- Job: the sliding grip of a fibre plug. At rest it locks two adapter hooks in the plug's housing; pulled back, it frees them.
- Datum: its front face at rest, lengths rearward, heights from the axis.
- Hooks: recesses 0.5 to 2.0 mm. Mouth 10.85 to 11.05 across; outside 12.19 to 12.59 wide, at most 7.7 high. Each hook may push out with 30 N.
- Housing: 10.3 across round flanks, growing to 10.7 at 11.5; flats 5.4 apart; ribs 3.3 wide, 6 over both. Stop face under it at 2.8, reaching 2.95 down, with a slot 2.4 wide and 4.4 long behind. Flange 11 x 6.8 at 14.7.
- Assembly: from the front, over a key 3.17 high.
- Two springs, 1.35 outside, 4.9 either side of the axis, press at 2.8 with 2.6 to 6.7 N in all.
- Drawn back, it must let 1 mm tool pins reach side barbs 1.7 behind its front.
- Finger pull 30 N; 500,000 a year.

The sleeve must stretch once over the stop and then slide for years, so it is moulded in acetal, in lime.

Length sets the stroke. At 12.1 mm it travels 2.6 mm to the flange, and its front then clears the hook recesses by 0.6 mm.

- The mouth is 10.95 mm across and chamfered, to press the hooks home. The flank outside it is 0.78 mm thick.
- A waist at 2.8 mm is where the two cores meet. In front of it stand two lugs for the springs to push on; behind it, a tooth 2 mm wide overlaps the stop by 0.4 mm. The key is still under the mouth as the tooth climbs the stop: 3.17 + 2.95 mm must pass through 3.07 + 2.55 mm, so the sleeve stretches about 0.5 mm. Over the last 0.8 mm the key is clear, and with 0.1 mm of play the stretch falls to about 0.3 mm.
- The bore opens 0.5° per side both ways from the waist, with ways for the ribs.
- Side holes at 1.7 mm are for the tool. They are 1.1 mm, as 1 mm would leave its 1 mm pins no clearance.
- Four shallow ribs, 0.18 mm deep, give the fingers grip on the flanks.

The model, in FreeCAD:

```python
"""Sleeve."""

import math

import FreeCAD as App
import Part
from FreeCAD import Vector

DRAFT = 0.5
PLAY = 0.2
NOSE_D = 9.54
NECK_D = 10.3
BODY_X = 19
BODY_D = 10.7
BODY_H = 5.4
RIB_W = 3.3
FLANGE_X = 22.2
FLANGE_D = 11
WEDGE_Z = 2.95
CHANNEL_Y = 4.9
CHANNEL_D = 1.5
SLEEVE_X, SLEEVE_L, SLEEVE_D, SLEEVE_H = 7.5, 12.1, 12.52, 7.58
BAND_L, BAND_H, BAND_STEP = 3.1, 7.62, 0.05
GRIPS, GRIP_PITCH, GRIP_DEPTH = 4, 2, 0.18
HOLE_X, HOLE_D = 1.7, 1.1  # 0.1 over the tool's pins
LABEL_X, LABEL_L, LABEL_W, LABEL_DEPTH = 10.1, 2.2, 8.2, 0.04
MOUTH_D, MOUTH_H, MOUTH_LEAD, HOOK_L = 10.95, 5.8, 0.4, 2.3
WAIST_X, LUG_T = 2.8, 1
TOOTH_L, TOOTH_LAND, TOOTH_W, TOOTH_Z = 1.8, 0.6, 2, 2.55
STROKE = round(FLANGE_X - SLEEVE_X - SLEEVE_L, 1)


def polygon_face(corners, y=0):
    """A flat face across Y, from (x, z) corners."""
    points = [Vector(x, y, z) for x, z in corners]
    return Part.Face(Part.makePolygon(points + points[:1]))


def turned(outside):
    """A body of revolution about X, from (x, diameter) corners listed front to rear."""
    corners = [(outside[0][0], 0), (outside[-1][0], 0)] + outside[::-1]
    face = polygon_face([(x, d / 2) for x, d in corners])
    return face.revolve(Vector(0, 0, 0), Vector(1, 0, 0), 360)


def rounded_rectangle(x, width, height, radius):
    """A wire across X, centred on the axis."""
    arcs = []
    for start, side, up in ((0, 1, 1), (90, -1, 1), (180, -1, -1), (270, 1, -1)):
        centre = Vector(x, side * (width / 2 - radius), up * (height / 2 - radius))
        angles = [math.radians(start + turn) for turn in (0, 45, 90)]
        arcs.append([centre + Vector(0, radius * math.cos(a), radius * math.sin(a)) for a in angles])
    edges = []
    for arc, following in zip(arcs, arcs[1:] + arcs[:1]):
        edges.append(Part.Arc(*arc).toShape())
        edges.append(Part.LineSegment(arc[2], following[0]).toShape())
    return Part.Wire(edges)


def sleeve_bore(flanks, length):
    """One end of the sleeve's bore, opening out from the waist, with ways for the housing's ribs. The upper one springs over the key once, at assembly."""
    flare = abs(length) * math.tan(math.radians(DRAFT))
    ways = []
    for width, height in ((SLEEVE_D, BODY_H + PLAY), (RIB_W + PLAY, 2 * WEDGE_Z + PLAY)):
        waist = rounded_rectangle(WAIST_X, width, height, 0.15)
        end = rounded_rectangle(WAIST_X + length, width + 2 * flare, height + 2 * flare, 0.15 + flare)
        ways.append(Part.makeLoft([waist, end], True, True))
    return ways[0].fuse(ways[1]).removeSplitter().common(turned(flanks))


def sleeve_mouth():
    """Its chamfer presses the adapter's hooks into their recesses, and its wall keeps them there."""
    box = Part.makeBox(HOOK_L, SLEEVE_D, MOUTH_H, Vector(0, -SLEEVE_D / 2, -MOUTH_H / 2))
    return (
        turned([(0, MOUTH_D + 2 * MOUTH_LEAD), (MOUTH_LEAD, MOUTH_D), (HOOK_L, MOUTH_D)])
        .common(box)
        .fuse(sleeve_bore([(0, NECK_D + PLAY + 0.1), (WAIST_X, NECK_D + PLAY)], -WAIST_X))
        .removeSplitter()
    )


def sleeve_guide():
    """Runs on the housing's neck, body and ribs, with a groove over each spring."""
    step = BODY_X - SLEEVE_X - STROKE - PLAY
    flanks = [(WAIST_X, NECK_D + PLAY), (step - 0.4, NECK_D + PLAY + 0.1), (step, BODY_D + PLAY), (SLEEVE_L, FLANGE_D + 0.15)]
    groove = turned([(WAIST_X, CHANNEL_D - 0.05), (SLEEVE_L, CHANNEL_D + 0.1)])
    tooth = polygon_face(  # the tooth that snaps behind the wedge stop
        [
            (WAIST_X, -WEDGE_Z - PLAY),
            (WAIST_X + TOOTH_L, -WEDGE_Z - PLAY),
            (WAIST_X + TOOTH_LAND, -TOOTH_Z),
            (WAIST_X, -TOOTH_Z),
        ],
        -TOOTH_W / 2,
    ).extrude(Vector(0, TOOTH_W, 0))
    return (
        sleeve_bore(flanks, SLEEVE_L - WAIST_X)
        .fuse(groove.translated(Vector(0, CHANNEL_Y, 0)))
        .fuse(groove.translated(Vector(0, -CHANNEL_Y, 0)))
        .removeSplitter()
        .cut(tooth)
    )


crest, valley, rim = SLEEVE_D / 2, SLEEVE_D / 2 - GRIP_DEPTH, BAND_L + GRIPS * GRIP_PITCH

# round flanks: front band, grip ribs, rear rim
profile = []
for x in (BAND_L + k * GRIP_PITCH for k in range(GRIPS)):
    arc = Part.Arc(
        Vector(x, 0, valley),
        Vector(x + GRIP_PITCH / 2, 0, crest),
        Vector(x + GRIP_PITCH, 0, valley),
    )
    profile.append(arc.toShape())
outline = [
    (rim, valley),
    (rim + 0.3, crest),
    (SLEEVE_L, crest),
    (SLEEVE_L, 0),
    (0, 0),
    (0, crest),
    (BAND_L - 0.15, crest),
    (BAND_L, valley),
]
profile += Part.makePolygon([Vector(x, 0, z) for x, z in outline]).Edges
sleeve = Part.Face(Part.Wire(profile)).revolve(Vector(0, 0, 0), Vector(1, 0, 0), 360)

# flats, with the raised front band
top = [(0, BAND_H / 2), (BAND_L - 0.15, BAND_H / 2), (BAND_L + 0.3, BAND_H / 2 - BAND_STEP), (SLEEVE_L, SLEEVE_H / 2)]
flats = polygon_face(top + [(x, -z) for x, z in reversed(top)], -SLEEVE_D).extrude(Vector(0, 2 * SLEEVE_D, 0))
sleeve = sleeve.common(flats).removeSplitter()
end_faces = [face for face in sleeve.Faces if face.BoundBox.XLength < 0.001]
sleeve = sleeve.makeFillet(0.12, [edge for face in end_faces for edge in face.Edges])
sleeve = sleeve.cut(sleeve_mouth()).cut(sleeve_guide())

# lugs that the springs push on
lug_y = (NOSE_D + PLAY + LUG_T) / 2
lug_w = CHANNEL_D - 2 * PLAY
lugs = [
    Part.makeBox(WAIST_X - HOOK_L, LUG_T, lug_w, Vector(HOOK_L, y - LUG_T / 2, -lug_w / 2))
    for y in (-lug_y, lug_y)
]
# with the sleeve drawn back, the removal tool's pins press the barbs in through these holes
holes = Part.makeCylinder(HOLE_D / 2, SLEEVE_D + 1, Vector(HOLE_X, -(SLEEVE_D + 1) / 2, 0), Vector(0, 1, 0))
# label field
label = Part.makeBox(
    LABEL_L,
    LABEL_W,
    2 * LABEL_DEPTH,
    Vector(LABEL_X - LABEL_L / 2, -LABEL_W / 2, SLEEVE_H / 2 - LABEL_DEPTH),
)

result = sleeve.multiFuse(lugs).removeSplitter().cut(holes).cut(label).removeSplitter()
Part.show(result)
```
